- First driving gear of a small servo: it takes up to 12.5 mN m from a brushless motor at up to 28,000 rpm.
- Datum: the motor's mounting face, measured along the shaft.
- Shaft: 1 mm across, knurled to 1.08 mm from 1.75 to 3.75 mm, where it ends. The gear must hold on this knurl.
- Mating wheel: aluminium, 46 teeth, module 0.3, 20°, profile shift -0.5, axis 8.1 mm away, teeth from 2.45 to 3.55 mm. The mesh needs 0.05 mm backlash, of which the wheel's thinned teeth give 0.025 mm.
- Room: a round chamber 3.9 mm across at its foot and 3.6 mm at its roof, 3.95 mm up, open toward the wheel.
- Light grease; 5,000 a year.

An 8.1 mm centre distance at module 0.3 means 54 teeth in all, which leaves 8 here. So few teeth would be badly undercut, so I shift the profile outward by 0.5, matching the wheel's -0.5. The outside becomes 3.21 mm and the root 1.95 mm, with 0.47 mm of metal round the 1 mm bore.

The tooth force is 12.5 / 1.2 = 10.4 N, low enough for brass. C360 turns, drills and hobs quickly, and it gives way round the shaft's knurl instead of splitting.

The gear is 2 mm long against the wheel's 1.1 mm. It uses the full knurl for grip and overlaps the wheel by 0.7 mm below and 0.2 mm above, so it may sit up to 0.2 mm low and still cover the wheel's full face. Upward it has no more to spare, as the chamber's roof is also 0.2 mm away.

The model, in FreeCAD:

```python
"""Motor pinion. Its origin is the middle of its lower end, 1.75 mm above the motor's mounting face."""

import math
import FreeCAD as App
import Part
from FreeCAD import Vector

stage_1 = (0.3, 8, 46, 0.5, 0.05)
pressure_angle, tip_relief, root_fillet = 20, 0.15, 0.32


def pinion_of(stage):
    """Module, teeth, shift, outside diameter and the gear's half of the backlash; the tips are shortened to keep their land."""
    module, teeth, _, shift, backlash = stage
    return module, teeth, shift, round(module * (teeth + 2 + 2 * shift - 2 * tip_relief), 2), backlash / 2


motor_pinion_l = 2
motor_pinion_bore = 1


def polar(r, angle):
    return Vector(r * math.cos(angle), r * math.sin(angle), 0)


def half_tooth(gear, r):
    """Half the angle that an involute tooth takes up at radius r."""
    module, teeth, shift, _, thinning = gear
    alpha = math.radians(pressure_angle)
    beta = math.acos(min(1, module * teeth / 2 * math.cos(alpha) / r))
    thickness = module * (math.pi / 2 + 2 * shift * math.tan(alpha)) - thinning
    return thickness / (module * teeth) + math.tan(alpha) - alpha - math.tan(beta) + beta


def toothed(gear, fillet_size=root_fillet):
    """The outline of a spur gear, with a tooth on +X."""
    module, teeth, shift, outside, _ = gear
    root, tip = module * (teeth / 2 + shift - 1.25), outside / 2
    round_off = fillet_size * module
    start = root + round_off
    flank = [(r, half_tooth(gear, r)) for r in (start + (tip - start) * t for t in (0, 0.15, 0.4, 0.7, 1))]
    waist, land = flank[0][1], flank[-1][1]
    foot = waist + round_off / root
    bend_r, bend = root + 0.32 * round_off, waist + 0.32 * round_off / root
    pitch = 2 * math.pi / teeth
    edges = []
    for i in range(teeth):
        a = i * pitch
        rising, falling = Part.BSplineCurve(), Part.BSplineCurve()
        rising.interpolate([polar(r, a - half) for r, half in flank])
        falling.interpolate([polar(r, a + half) for r, half in reversed(flank)])
        curves = [
            Part.Arc(polar(root, a - foot), polar(bend_r, a - bend), polar(start, a - waist)),
            rising,
            Part.Arc(polar(tip, a - land), polar(tip, a), polar(tip, a + land)),
            falling,
            Part.Arc(polar(start, a + waist), polar(bend_r, a + bend), polar(root, a + foot)),
            Part.Arc(polar(root, a + foot), polar(root, a + pitch / 2), polar(root, a + pitch - foot)),
        ]
        edges += [curve.toShape() for curve in curves]
    return Part.Face(Part.Wire(edges))


part = toothed(pinion_of(stage_1)).extrude(Vector(0, 0, motor_pinion_l))
part = part.cut(Part.makeCylinder(motor_pinion_bore / 2, motor_pinion_l))

result = part
Part.show(result)
```
